Design the front end of a servo motor: it bolts the motor to the machine and carries the front bearing. The datum is the mounting face, z = 0, with plus toward the shaft's tip.

- Machine: 130 square flange; spigot 110 h7, 5 high; four 9 mm holes on a 145 circle at 45°.
- Motor housing at z = -14: bore 121, 6 deep, to be sealed with a 1.5 mm O-ring; four M5 threads, evenly spaced on a 137 circle from 31°; a 3 mm pin, 4 proud, at radius 64, 36°. Heads and lock washers are 6.6 high and must not touch the machine.
- Steel bearing sleeve, 57.09 across, from z = -5.5 to -21. The bearing ends at -21.5 and must stand 0.2 proud for its retainer, held by four M3 screws on a 65 circle at 45°.
- Shaft seal 40 x 7, front at z = 3.5. A circlip 33 across passes behind it.
- Loads: 1.2 kN across at z = -14, 400 N along, 30 N m.
- Coolant spray; 12,000 a year.

The flange has solid corners 14 mm thick. Pressure die casting would leave pores there, so I pour A356 in a steel die through the middle, with 2° of draft, and turn both sides.

Material is kept where the load runs. A boss round the sleeve joins the rim through a web 4.5 mm thick and eight ribs. The sleeve's seat is 57 mm, so it presses in 0.09 tight, against a shoulder at z = -5.5. The boss is faced at -21.3, which leaves the bearing 0.2 proud. Behind the seal the opening is 37 mm, enough for the circlip.

The M5 heads sit in counterbores 6.8 deep, 0.2 below the mounting face. The rear register is 120.94 across and 5.5 long, with an O-ring groove whose floor lies 1.15 from the housing's bore, which squeezes the cord 23%. The pin's hole and the M3 threads are blind. Paint is masked off the turned faces.

CAD program (CadQuery, mm):

```python
"""Front shield. z = 0 is the mounting face."""

import math
import cadquery as cq

FRAME = 130
FLANGE_T, FLANGE_R = 14, 10
SHIELD_STOCK, SHIELD_DRAFT = 1.2, 2  # machining stock, and draft in degrees, of the poured casting
LEAD_IN = 0.5
FIT = 0.06  # play of a register, taken off the spigot
PIN_HOLE = 3.2
PIN_ROOM = 5
SPIGOT_D, SPIGOT_H = 110, 5
MOUNT_CIRCLE, MOUNT_HOLE = 145, 9  # for M8; the motor housing's corners are cut back behind the flange for ISO 4762 heads on ISO 7092 washers, 15 across
RECESS_D, RECESS_Z, HUB_D, HUB_Z, SPOKE_W = 99, 0.5, 70, 3.5, 5.5
REGISTER_D = 121
REGISTER_L = 5.5
REGISTER_BORE = 112
SHIELD_CIRCLE, SHIELD_ANGLE = 137, 31
SHIELD_HOLE = 5.5
SHIELD_CBORE = 10
SHIELD_SINK = 6.8
SHIELD_PIN_R, SHIELD_PIN_ANGLE = 64, 36
GROOVE_W = 2
GROOVE_DEEP = 1.15
GROOVE_LAND = 1.7
FRONT_BEARING = (25, 52, 15)
FRONT_BEARING_X = -6.5
ABUTMENT_X = FRONT_BEARING_X - FRONT_BEARING[2]
SLEEVE_FLOOR, NIP = 1, 0.2  # the front bearing stands out of its boss by NIP, so that the retainer clamps it
FRONT_SLEEVE_D = 57
FRONT_SLEEVE_Z = FRONT_BEARING_X + SLEEVE_FLOOR
FRONT_BOSS_D, FRONT_BOSS_Z, FRONT_WEB_Z = 65, ABUTMENT_X + NIP, -4
RETAINER_CIRCLE = 65
SEAL_D = 40
SEAL_W = 7
SEAL_STOP_D = 37
RIB_T, CAST_FILLET, BOSS_D = 3, 1.5, 7.5
M3_THREAD_L = 8
M3_DRILL_L = 10.5


def slope(degrees):
    return math.tan(math.radians(degrees))


def polar(radius, degrees):
    return radius * math.cos(math.radians(degrees)), radius * math.sin(math.radians(degrees))


def circle_of(diameter, count, first=0):
    return [polar(diameter / 2, first + 360 * k / count) for k in range(count)]


SHIELD_SCREWS = circle_of(SHIELD_CIRCLE, 4, SHIELD_ANGLE)
MOUNT_HOLES = circle_of(MOUNT_CIRCLE, 4, 45)
RETAINER_SCREWS = circle_of(RETAINER_CIRCLE, 4, 45)
SHIELD_PIN = polar(SHIELD_PIN_R, SHIELD_PIN_ANGLE)


def rounded_corner(before, corner, after):
    """Where the outline enters, passes and leaves a corner (x, y, radius); a sharp corner (x, y) is one point."""
    point = cq.Vector(*corner[:2])
    if len(corner) == 2:
        places = [point]
    else:
        back = (cq.Vector(*before[:2]) - point).normalized()
        ahead = (cq.Vector(*after[:2]) - point).normalized()
        half = back.getAngle(ahead) / 2
        tangent, bulge = corner[2] / math.tan(half), corner[2] / math.sin(half) - corner[2]
        places = [point + back * tangent, point + (back + ahead).normalized() * bulge, point + ahead * tangent]
    return [(place.x, place.y) for place in places]


def turned(points):
    """A half section through (radius, z) corners, revolved about z; a third number is the radius of that corner."""
    corners = [rounded_corner(points[k - 1], p, points[(k + 1) % len(points)]) for k, p in enumerate(points)]
    section = cq.Workplane("XZ").moveTo(*corners[-1][-1])
    for corner in corners:
        section = section.lineTo(*corner[0])
        if len(corner) == 3:
            section = section.threePointArc(corner[1], corner[2])
    return section.close().revolve(360, (0, 0, 0), (0, 1, 0))


def drilled(d, depth, thread=None, thread_l=0):
    """A blind hole from z = 0 up, with the drill's point and a thread at its major diameter."""
    mouth = [(thread / 2, 0), (thread / 2, thread_l), (d / 2, thread_l)] if thread else [(d / 2, 0)]
    return turned([(0, 0), *mouth, (d / 2, depth), (0, depth + d / 2 / slope(70))])


def register(d, length, z, way):
    """Corners of a spigot's turned face, from its shoulder at z to its tip: O-ring groove and lead-in."""
    r, floor = (d - FIT) / 2, d / 2 - GROOVE_DEEP
    steps = [(r, 0), (r, GROOVE_LAND), (floor, GROOVE_LAND), (floor, GROOVE_LAND + GROOVE_W), (r, GROOVE_LAND + GROOVE_W),
             (r, length - LEAD_IN), (r - LEAD_IN, length)]
    return [(radius, z + way * along) for radius, along in steps]


def at_rib_foot(edge):
    """Whether a rib meets the boss, the web or the rim in this edge."""
    x, y, z = edge.Center().toTuple()
    r = math.hypot(x, y)
    off_rib = math.degrees(math.atan2(y, x)) % 45 - 22.5
    return (
        FRONT_BOSS_D / 2 < r < REGISTER_BORE / 2
        and abs(off_rib) < 5
        and z < FRONT_WEB_Z + 0.5
        and (z > FRONT_WEB_Z - 1 or abs(r - (FRONT_BOSS_D + REGISTER_BORE) / 4) > 5)  # not the rib's own long edges
    )


def front_shield_casting():
    """As it leaves the die. The sprue stands on the web across the bore."""
    stock, back, tip = SHIELD_STOCK, -FLANGE_T - SHIELD_STOCK, -FLANGE_T - REGISTER_L
    seal, seal_floor = SEAL_D / 2 - stock, HUB_Z - SEAL_W + stock
    seat, seat_floor, boss_end = FRONT_SLEEVE_D / 2 - stock, FRONT_BEARING_X - stock, FRONT_BOSS_Z - stock
    spigot, ring = SPIGOT_D / 2 + stock, REGISTER_D / 2 + stock
    flange = (
        cq.Workplane("XY", origin=(0, 0, back))
        .placeSketch(cq.Sketch().rect(FRAME, FRAME).vertices().fillet(FLANGE_R))
        .extrude(FLANGE_T + 2 * stock, taper=SHIELD_DRAFT)
        .cut(cq.Workplane("XY").circle(REGISTER_BORE / 2 + 2).extrude(30, both=True))
    )
    body = turned([
        (0, seal_floor), (seal - 0.4, seal_floor, 1), (seal, HUB_Z), (HUB_D / 2 - 0.3, HUB_Z, 0.8),  # hub
        (HUB_D / 2, RECESS_Z, 0.8), (RECESS_D / 2 - 0.4, RECESS_Z, 1),  # recess
        (RECESS_D / 2, SPIGOT_H + stock), (spigot, SPIGOT_H + stock), (spigot + 0.2, stock, CAST_FILLET),  # spigot
        (ring + 2, stock), (ring + 2, back), (ring + 0.2, back, CAST_FILLET), (ring, tip), (REGISTER_BORE / 2, tip, 0.8),  # register
        (REGISTER_BORE / 2 - 0.6, FRONT_WEB_Z, 2), (FRONT_BOSS_D / 2 + 0.9, FRONT_WEB_Z, 2),  # web
        (FRONT_BOSS_D / 2, boss_end, 0.8), (seat, boss_end), (seat - 0.6, seat_floor, CAST_FILLET), (0, seat_floor),  # boss
    ])
    spokes = (
        cq.Workplane("XY", origin=(0, 0, RECESS_Z - 1))
        .polarArray((HUB_D + RECESS_D) / 4, 45, 360, 4)
        .rect((RECESS_D - HUB_D) / 2 + 4, SPOKE_W + 1)
        .extrude(HUB_Z - RECESS_Z + 0.5, taper=10)
    )
    # Ribs between the bearing's boss and the rim, and lugs for the retainer's screws
    rib_l, rib_w, narrowing = (REGISTER_BORE - FRONT_BOSS_D) / 2 + 3, RIB_T + 0.6, 2 * 10 * slope(2)
    rib = (
        cq.Workplane(cq.Plane((0, 0, FRONT_WEB_Z + 1), (1, 0, 0), (0, 0, -1)))
        .rect(rib_l, rib_w)
        .workplane(offset=10)
        .rect(rib_l - narrowing, rib_w - narrowing)
        .loft()
        .val()
    )
    ribs = (
        cq.Workplane("XY")
        .polarArray((FRONT_BOSS_D + REGISTER_BORE) / 4, 22.5, 360, 8)
        .eachpoint(lambda loc: rib.moved(loc), True)
    )
    lug = cq.Solid.makeCone(BOSS_D / 2, BOSS_D / 2 + 0.7, FRONT_WEB_Z + 1 - boss_end)
    lugs = (
        cq.Workplane("XY", origin=(0, 0, boss_end))
        .pushPoints(RETAINER_SCREWS)
        .eachpoint(lambda loc: lug.moved(loc), True)
    )
    return (
        flange.union(body)
        .union(spokes)
        .union(ribs)
        .edges().filter(at_rib_foot).fillet(CAST_FILLET)
        .union(lugs)
    )


seat, back = FRONT_SLEEVE_D / 2, register(REGISTER_D, REGISTER_L, -FLANGE_T, -1)
shield = (
    front_shield_casting()
    .cut(turned([(FRAME, 0), (SPIGOT_D / 2, 0), (SPIGOT_D / 2, SPIGOT_H - LEAD_IN), (SPIGOT_D / 2 - LEAD_IN, SPIGOT_H),
                 (HUB_D / 2, SPIGOT_H), (HUB_D / 2, 10), (FRAME, 10)]))
    .cut(turned([(FRAME, -FLANGE_T), *back, (back[-1][0], -30), (FRAME, -30)]))
    # Seats of the shaft seal and the located bearing's sleeve, and the faced end of the boss
    .cut(turned([
        (0, HUB_Z), (SEAL_D / 2 + LEAD_IN, HUB_Z), (SEAL_D / 2, HUB_Z - LEAD_IN), (SEAL_D / 2, HUB_Z - SEAL_W),  # seal
        (SEAL_STOP_D / 2, HUB_Z - SEAL_W), (SEAL_STOP_D / 2, FRONT_SLEEVE_Z), (seat, FRONT_SLEEVE_Z),  # way through, shoulder
        (seat, FRONT_BOSS_Z + LEAD_IN), (seat + LEAD_IN, FRONT_BOSS_Z), (FRAME, FRONT_BOSS_Z), (FRAME, -30), (0, -30),  # boss
    ]))
)
tapped_hole = drilled(3 - 0.5, M3_DRILL_L, 3, M3_THREAD_L)
for x, y in RETAINER_SCREWS:
    shield = shield.cut(tapped_hole.translate((x, y, FRONT_BOSS_Z)))
shield = (
    shield.cut(drilled(PIN_HOLE, PIN_ROOM).translate((*SHIELD_PIN, -FLANGE_T)))
    .copyWorkplane(cq.Workplane("XY"))
    .pushPoints(MOUNT_HOLES)
    .hole(MOUNT_HOLE)
    .copyWorkplane(cq.Workplane("XY"))
    .pushPoints(SHIELD_SCREWS)
    .cboreHole(SHIELD_HOLE, SHIELD_CBORE, SHIELD_SINK)
)

result = shield
```
